Behind the profiler of a towed trimaran, one beam ties the three hulls together. A like beam lies ahead, and both share the load. 300 a year.

Across the boat, from its middle:
- Threaded inserts at ±102, ±276 and ±380 mm. On each stands a bush, 13.8 in diameter and 10 long, which must support the beam directly under the screw's head and hold it 2 mm off the deck.
- M6 screws. The inner four are countersunk and end flush; on the outer two sits a carrying handle.
- Hulls may sit 1 mm out of place at each screw.
- Two aluminium rails are welded on at ±86.5.
- The profiler's side comes within 18.5 mm of the beam's centreline.
- Each handle lifts with 300 N, half of it on this beam.
- Wet, outdoors.

The lift decides the section: 150 N at 380 mm, held at 102, is 42 N m close to a weld. A hollow bar of 32 × 12 mm with 4 mm walls has about 435 mm³ left at that screw, which gives 96 MPa. Welded 6061-T6 keeps about 115 there, 6063 only about 65, so the alloy is 6061.

The half width of 16 mm leaves 2.5 to the profiler.

The bottom wall has 14 mm holes, through which the bushes reach the underside of the top wall. Bottom wall, hollow and the 2 mm gap add up to the bush's 10 mm. So the screws squeeze solid metal and never the tube.

In the top wall the holes are 8 mm, which gives an M6 screw 1 mm all round. The inner four are countersunk. The bar is sawn to 790 mm and drilled, and anodised once the rails are welded on.

The model, in build123d:

```python
"""Rear crossbar."""

from build123d import *

TOP = (Align.CENTER, Align.CENTER, Align.MAX)
FLOAT_X = 328
BAR_L = 790
BAR_W = 32
BAR_H = 12
BAR_WALL = 4
HULL_SCREW_X = 102
FLOAT_SCREW_X = 52
M6_CLEAR, M6_HEAD = 6.6, 13.44
FRAME_HOLE = 8  # in bars and frame bushes: every screw starts in its insert, however the hull has shrunk or grown
BUSH_HOLE = 14
SUNK_XS = [s * x for s in (-1, 1) for x in (HULL_SCREW_X, FLOAT_X - FLOAT_SCREW_X)]
HANDLE_XS = [s * (FLOAT_X + FLOAT_SCREW_X) for s in (-1, 1)]
eyes = ()

with BuildPart() as bar:
    with BuildSketch(Plane.YZ):
        Rectangle(BAR_W, BAR_H)
        Rectangle(BAR_W - 2 * BAR_WALL, BAR_H - 2 * BAR_WALL, mode=Mode.SUBTRACT)
    extrude(amount=BAR_L / 2, both=True)
    with Locations(*[(x, 0, BAR_H / 2) for x in SUNK_XS]):
        CounterSinkHole(FRAME_HOLE / 2, M6_HEAD / 2, counter_sink_angle=90)
    with Locations(*[(x, 0, BAR_H / 2) for x in HANDLE_XS]):
        Hole(FRAME_HOLE / 2)
    with Locations(*[(x, 0, 0) for x in SUNK_XS + HANDLE_XS]):
        Cylinder(BUSH_HOLE / 2, BAR_H, align=TOP, mode=Mode.SUBTRACT)  # through the bottom wall only
    for x in eyes:
        with Locations((x, 0, 0)):
            Cylinder(M6_CLEAR / 2, BAR_W, rotation=(90, 0, 0), mode=Mode.SUBTRACT)

result = bar.part
```
